In an automatic urine analyzer a turning disk presents 40 equally spaced places to a pipetting arm and an optical reader, for which 300 disks a year are needed. From its axis, cuvettes of 11.8 mm radially by 10.3 mm hang at R96, pipette tips hang in 6.5 mm holes at R61.5, and sample tubes of 10 mm lie between them but must stay inside R80.5, where the reader's hood begins below; the disk sits on a cup 98 mm across with a flange of 115 mm and four M3 threads at R53.5, and turns in a well of R118.5 whose floor is 7.5 mm below the disk's top. Seating a tip presses with 45 N, a stalled arm with 90 N anywhere on the rings, and urine and reagent get spilt on it near the light beam.

The tube ring is the tight one. 40 holes of 10.3 mm at R74 leave webs of 1.3 mm and keep the tubes' edge at R79. A smaller radius would thin the webs, and beyond R75.5 the tubes would reach the hood.

If five of those webs carry a stalled arm on the cuvette ring, 90 x 22 N mm gives 50 MPa in 6 mm plate. That is safe in 6061, and 6 mm leaves 1.5 mm over the well's floor.

Milling cuts everything in one set-up, so the places share one centre. Cuvette pockets are 12 x 10.5 mm with R1.6 corners for a 3 mm cutter. With 0.1 mm of play a side, they only take cuvettes whose own corners are rounded to R1.3 or more. Check that on the cuvettes before milling; for squarer ones the same cutter must relieve the pockets' corners. The 225 mm diameter clears the well by 6 mm. The 98.1 mm bore centres on the cup, and countersunk screws keep the top flat. Eight 2 mm holes lie in the cuvette ring's webs, one after every fifth place. Black anodising cuts stray light and resists urine, but reagent below about pH 4 or above pH 9 attacks it and must be wiped off at once, with the analyzer switched off first, as its arm works in the open.

The part in FreeCAD (millimetres):

```python
"""Carousel disk."""

import math
import FreeCAD as App
import Part
from FreeCAD import Vector

CLEAR = {2.5: 2.9, 3: 3.4, 4: 4.5}
SINK_D = 6.72


def polar(r, degrees):
    return r * math.cos(math.radians(degrees)), r * math.sin(math.radians(degrees))


def ring(r, count, start=0):
    return [polar(r, start + 360 * k / count) for k in range(count)]


DISK_D = 225
DISK_T = 6
PLACES = 40
CUVETTE_R, CUVETTE, CUVETTE_CORNER, SAMPLE_R, SAMPLE_D, TIP_R, TIP_D = 96, (12, 10.5), 1.6, 74, 10.3, 61.5, 6.5  # sample tubes of 10 drop in
WEB_HOLES, WEB_HOLE_D = ring(CUVETTE_R, 8, 3.5 * 360 / PLACES), 2  # one after every fifth cuvette
DISK_SCREWS, DISK_PLAY = ring(53.5, 4, 81), 0.1
CUP_D = 98


def bore(shape, places, d):
    return shape.cut([Part.makeCylinder(d / 2, DISK_T, Vector(x, y, 0)) for x, y in places])


disk = Part.makeCylinder(DISK_D / 2, DISK_T)
disk = disk.cut(Part.makeCylinder((CUP_D + DISK_PLAY) / 2, DISK_T))

length, width = CUVETTE
window = Part.makeBox(length, width, DISK_T, Vector(CUVETTE_R - length / 2, -width / 2, 0))
upright = [e for e in window.Edges if e.BoundBox.ZLength > DISK_T / 2]
window = window.makeFillet(CUVETTE_CORNER, upright)
disk = disk.cut([window.rotated(Vector(0, 0, 0), Vector(0, 0, 1), 360 * k / PLACES) for k in range(PLACES)])

disk = bore(disk, ring(SAMPLE_R, PLACES), SAMPLE_D)
disk = bore(disk, ring(TIP_R, PLACES), TIP_D)
disk = bore(disk, WEB_HOLES, WEB_HOLE_D)

disk = bore(disk, DISK_SCREWS, CLEAR[3])
sink = (SINK_D - CLEAR[3]) / 2  # 90 degree countersink
disk = disk.cut([Part.makeCone(CLEAR[3] / 2, SINK_D / 2, sink, Vector(x, y, DISK_T - sink)) for x, y in DISK_SCREWS])

result = disk
Part.show(result)
```
